You have the robot's back cover; 2,000 a year, mould opening straight to the rear. Datum: floor and robot centre, y rearward.

It meets the front cover at y 0, where the torso is 155 mm in half width at z 64, 141 at 233 and 132 at 470. Rear depth there: 140, 126, 90. The front cover brings a 2 mm lip. Both covers share openings: neck 133 mm across, shoulders 54 at z 411, loudspeakers 47.4 at z 262.

The frame has M3 nuts at x ±110, y 48, z 215 and 375. Below, a skirt meets a hem that falls from z 118 at the sides to 64 at the back.

Fit a 16 mm stop button, which stands 27 mm off its panel, a 19 x 13 rocker and an M8 charging socket, within reach. A battery, 112 x 38, leaves rearward, centred at z 130, behind a removable hatch. Electronics inside give off up to 22 W, without a fan. Battery and power board are close by.

With a battery and a power board right behind it, this cover is ABS of V0 grade, moulded 3 mm thick.

The pull is rearward, so everything follows y. The neck, shoulder and loudspeaker openings are halved at the seam, and a rebate there takes the front cover's lip. The four frame screws sit far inside, at y 48. Hollow posts reach in to them, and the screws go down 7 mm wells, so short M3 screws do.

Switches need a flat wall, and the back is curved. A sunk panel, 130 x 46 mm, gives one at y 104. The stop button still stands about 7.5 mm proud of the skin, where a palm finds it. A second pocket, 154 x 60 mm, takes the hatch, with a 118 x 43 mm opening for the battery and a screw boss on each side. The pockets' walls have 1.5 degrees of draft.

Thirteen upright slots, 3 x 50 mm, let warm air out high up at z 350, about 1,900 mm² in all.

The part in FreeCAD (millimetres):

```python
"""Rear shell. The whole rear, with its vents, switch panel and battery bay"""

import math
import FreeCAD as App
import Part
from FreeCAD import Vector

WALL = 3
SEAM = 0.3  # gap between two shells
LIP_HIGH, LIP_PLAY = 2, 0.15  # lap joint between shell halves
TORSO_ROWS = [(64, 155, 140, 140, 2.05), (233, 141, 123, 126, 2.2), (470, 132, 74, 90, 2.6)]
TORSO_FROM, TORSO_TO = 50, 480
ROOF_Z, ROOF_FALL, ROOF_SLOPE = 471, 7, 0.026  # the roof falls by ROOF_FALL at ROOF_RUN from the seam
ROOF_RUN = 80
HEM_Z, HEM_FALL, HEM_RUN = 118, 54, 140
NECK_HOLE = 133
SPEAKER_Z = 262
SPEAKER_POD_D = 46
SHOULDER_Z = 411
HUB_D = 50
HEAVY = 9.53
THICK = 3.04
CLEAR_M3 = 3.4
BOSS_D = 6.5
PILOT = 2.3
WELL_D = 7
POST_WALL = 1.8
CASTOR_H = 38.5
BASE_Z = CASTOR_H
BASE_TOP = BASE_Z + HEAVY
POST_H = 60
DECK_Z = BASE_TOP + POST_H
DECK_TOP = DECK_Z + THICK
BATTERY = (112, 68, 38)
UPRIGHT_HALF = 48
REAR_X = 110
REAR_Z = (215, 375)
PORT_Z, PORT_Y, PORT_SIZE, PORT_PITCH, PANEL = 255, 104, (130, 46), 40, 2.5
HATCH_Z = 133
HATCH_Y = 108
HATCH_SIZE = (154, 60)
HATCH_SCREW_X = 68
VENT_Z, VENT_SIZE, VENT_PITCH, VENT_COUNT = 350, (3, 50), 8, 13
REARWARD = Vector(0, 1, 0)


def between(rows, z):
    """The sizes at z, on a parabola through three rows."""
    weights = [math.prod((z - o[0]) / (r[0] - o[0]) for o in rows if o is not r) for r in rows]
    return [sum(w * r[i] for w, r in zip(weights, rows)) for i in range(1, len(rows[0]))]


def evenly(points, count):
    """Points at even steps along a fine chain of points."""
    run = [0]
    for a, b in zip(points, points[1:]):
        run.append(run[-1] + (b - a).Length)
    inner, i = [], 0
    for k in range(1, count):
        s = run[-1] * k / count
        while run[i + 1] <= s:
            i += 1
        inner.append(points[i] + (points[i + 1] - points[i]) * ((s - run[i]) / (run[i + 1] - run[i])))
    return [points[0], *inner, points[-1]], run[-1] / count


def clamped_spline(points, start, end):
    """A cubic spline through points at the parameters 0, 1, 2..., with the given end derivatives."""
    last = len(points) - 1
    poles = [points[0], points[0] + start * (1 / 3), *points[1:-1], points[-1] - end * (1 / 3), points[-1]]
    for _ in range(60):  # the sweeps settle on the poles that meet every point
        for k in range(2, last + 1):
            a, b = 3 if k == 2 else 2, 3 if k == last else 2
            poles[k] = (points[k - 1] * 12 - poles[k - 1] * a - poles[k + 1] * b) * (1 / (12 - a - b))
    curve = Part.BSplineCurve()
    curve.buildFromPolesMultsKnots(poles, [4] + [1] * (last - 1) + [4], [float(k) for k in range(last + 1)], False, 3)
    return curve.toShape()


def half_section(z, half, depth, full, past):
    """Half a superellipse at height z. It leans in from the seam by one degree of draft."""
    lean, turns = min(0.018 * depth, 0.3 * half), [k * math.pi / 400 for k in range(401)]
    rise = [math.sin(t) ** (2 / full) if 0 < k < 400 else 0 for k, t in enumerate(turns)]
    fine = [Vector((half - lean * r) * math.copysign(abs(math.cos(t)) ** (2 / full), math.cos(t)), (depth + past) * r - past, z) for t, r in zip(turns, rise)]
    points, step = evenly(fine, 12)
    start, end = [Vector(-lean, way * depth, 0).normalize() * step for way in (1, -1)]
    return Part.Wire([clamped_spline(points, start, end), Part.LineSegment(points[-1], points[0]).toShape()])


def half_body(rows, inset):
    """A smooth half body through rows of (height, half width, depth, fullness). It runs a little past the seam, a room further than its skin."""
    return Part.makeLoft([half_section(*row, 0.7 + 0.2 * inset) for row in rows], True, False, False, 8)


def seam_outline(rows):
    """The outline in which two half bodies meet."""
    left, right = [[Vector(way * row[1], 0, row[0]) for row in rows] for way in (1, -1)]
    splines = []
    for points in (left, right):
        curve = Part.BSplineCurve()
        curve.interpolate(points)
        splines.append(curve.toShape())
    top = Part.LineSegment(left[-1], right[-1]).toShape()
    bottom = Part.LineSegment(right[0], left[0]).toShape()
    return Part.Wire([splines[0], top, splines[1], bottom])


def girth(z, inset=0):
    half, front, rear, full = between(TORSO_ROWS, z)
    return half - inset, rear - inset, full


def hem(y):
    return HEM_Z - HEM_FALL * (y / HEM_RUN) ** 2


def roof(y):
    return ROOF_Z - ROOF_SLOPE * y - ROOF_FALL * (y / ROOF_RUN) ** 2


def arch(height, shift, to_z):
    """All that lies between an arch over y (the hem or the roof) and the level to_z."""
    start, end = -10, 170
    first, middle, last = [Vector(0, y, height(y) + shift) for y in (start, (start + end) / 2, end)]
    curve = Part.BezierCurve()
    curve.setPoles([first, middle * 2 - (first + last) * 0.5, last])
    sides = Part.makePolygon([last, Vector(0, end, to_z), Vector(0, start, to_z), first])
    face = Part.Face(Part.Wire([curve.toShape(), *sides.Edges]))
    return face.extrude(Vector(220, 0, 0)).fuse(face.extrude(Vector(-220, 0, 0)))


def torso_rows(inset, top=TORSO_TO):
    low = TORSO_FROM - inset
    heights = [low + (top - low) * k / 12 for k in range(13)]
    return [(z, *girth(z, inset)) for z in heights]


def torso_body(inset=0):
    """The rear half of the torso under its roof, before the hem is cut; with an inset, the room inside."""
    return half_body(torso_rows(inset), inset).cut(arch(roof, -inset, 600))


def prism(outline, y_from, y_to):
    """A front-view outline drawn out along y."""
    return Part.Face(outline).translated(Vector(0, y_from, 0)).extrude(Vector(0, y_to - y_from, 0))


def rounded_rectangle(x, z, width, height, radius):
    """A front-view rectangle with round corners, centred on x and z."""
    a, b = width / 2 - radius, height / 2 - radius
    arcs = []
    for k, (i, j) in enumerate(((1, 1), (-1, 1), (-1, -1), (1, -1))):
        turns = [math.radians(90 * k + t) for t in (0, 45, 90)]
        arcs.append([Vector(x + i * a + radius * math.cos(t), 0, z + j * b + radius * math.sin(t)) for t in turns])
    edges = []
    for k, arc in enumerate(arcs):
        edges.append(Part.Arc(*arc).toShape())
        edges.append(Part.LineSegment(arc[2], arcs[(k + 1) % 4][0]).toShape())
    return Part.Wire(edges)


def slot(x, z, width, height):
    """A front-view upright slot, centred on x and z."""
    r, b = width / 2, height / 2 - width / 2
    return Part.Wire([
        Part.Arc(Vector(x + r, 0, z + b), Vector(x, 0, z + b + r), Vector(x - r, 0, z + b)).toShape(),
        Part.LineSegment(Vector(x - r, 0, z + b), Vector(x - r, 0, z - b)).toShape(),
        Part.Arc(Vector(x - r, 0, z - b), Vector(x, 0, z - b - r), Vector(x + r, 0, z - b)).toShape(),
        Part.LineSegment(Vector(x + r, 0, z - b), Vector(x + r, 0, z + b)).toShape(),
    ])


def stud(place, d, length, draft=0.6):
    """A drafted round that points to the rear, d across at its place and wider at its far end."""
    return Part.makeCone(d / 2, d / 2 + length * math.tan(math.radians(draft)), length, place, REARWARD)


def rod(place, d, start, end):
    """A round that points to the rear, from start to end behind its place."""
    return Part.makeCylinder(d / 2, end - start, place + REARWARD * start, REARWARD)


def post(place, length, grow=POST_WALL, floor=2.5):
    """A hollow screw post: its outside, or with grow = 0 the well that the screw's head goes down."""
    lift = floor * (1 - grow / POST_WALL)
    return stud(place + REARWARD * lift, WELL_D + 2 * grow, length - lift)


REAR_SCREWS = [Vector(a * REAR_X, UPRIGHT_HALF, z) for a in (1, -1) for z in REAR_Z]


def flank_holes():
    """The openings that both torso shells share: shoulders, loudspeakers and neck."""
    sides = [Part.makeCylinder(d / 2, 440, Vector(-220, 0, z), Vector(1, 0, 0)) for z, d in ((SHOULDER_Z, HUB_D + 4), (SPEAKER_Z, SPEAKER_POD_D + 1.4))]
    neck_from = ROOF_Z - 12
    return [*sides, Part.makeCylinder(NECK_HOLE / 2, 560 - neck_from, Vector(0, 0, neck_from))]


def torso_seam(inset):
    return seam_outline(torso_rows(inset, ROOF_Z - inset))


def rear_pockets(grow=0):
    """The sunk switch panel and battery bay of the rear shell"""
    pockets = []
    depth = 45
    flare = depth * math.tan(math.radians(1.5))
    for y, z, size in ((PORT_Y, PORT_Z, PORT_SIZE), (HATCH_Y, HATCH_Z, HATCH_SIZE)):
        wires = []
        for spread, at in ((grow, y - grow), (grow + flare, y - grow + depth)):
            wire = rounded_rectangle(0, z, size[0] + 2 * spread, size[1] + 2 * spread, 10 + spread)
            wires.append(wire.translated(Vector(0, at, 0)))
        pockets.append(Part.makeLoft(wires, True, True))
    return pockets


def rear_posts(grow):
    return [post(place, 70, grow) for place in REAR_SCREWS]


bosses = [Vector(x, HATCH_Y - 9, HATCH_Z) for x in (-HATCH_SCREW_X, HATCH_SCREW_X)]

openings = [prism(slot((k - (VENT_COUNT - 1) / 2) * VENT_PITCH, VENT_Z, *VENT_SIZE), 80, 160) for k in range(VENT_COUNT)]
openings.append(prism(rounded_rectangle(0, DECK_TOP + BATTERY[2] / 2 + 1, BATTERY[0] + 6, BATTERY[2] + 5, 3), 80, 160))
openings.append(rod(Vector(0, 0, PORT_Z), 2 * 8.1, 80, 160))  # 16 mm stop button
openings.append(rod(Vector(PORT_PITCH, 0, PORT_Z), 2 * 4.1, 80, 160))  # M8 charging jack
openings.append(Part.makeBox(19.2, 80, 12.9, Vector(-PORT_PITCH - 19.2 / 2, 80, PORT_Z - 12.9 / 2)))  # 19 x 13 rocker switch

room = torso_body(WALL)
room = room.cut([*rear_pockets(PANEL), *rear_posts(POST_WALL)])
room = room.cut([stud(place, BOSS_D, 8) for place in bosses])

shell = torso_body()
shell = shell.cut(room)
shell = shell.cut(Part.makeBox(600, 300, 1400, Vector(-300, -300, -500)))  # all that lies beyond the seam
# the rebate for the front half's lip
shell = shell.cut(prism(torso_seam(WALL / 2 - LIP_PLAY / 2), -2, LIP_HIGH + SEAM))
shell = shell.cut(arch(hem, 0, 0))
shell = shell.cut(flank_holes())
shell = shell.cut([*rear_pockets(), *rear_posts(0)])
shell = shell.cut(openings)
shell = shell.cut([rod(place, CLEAR_M3, -1, 4) for place in REAR_SCREWS])
shell = shell.cut([rod(place, PILOT, -1, 10) for place in bosses])

result = shell
Part.show(result)
```
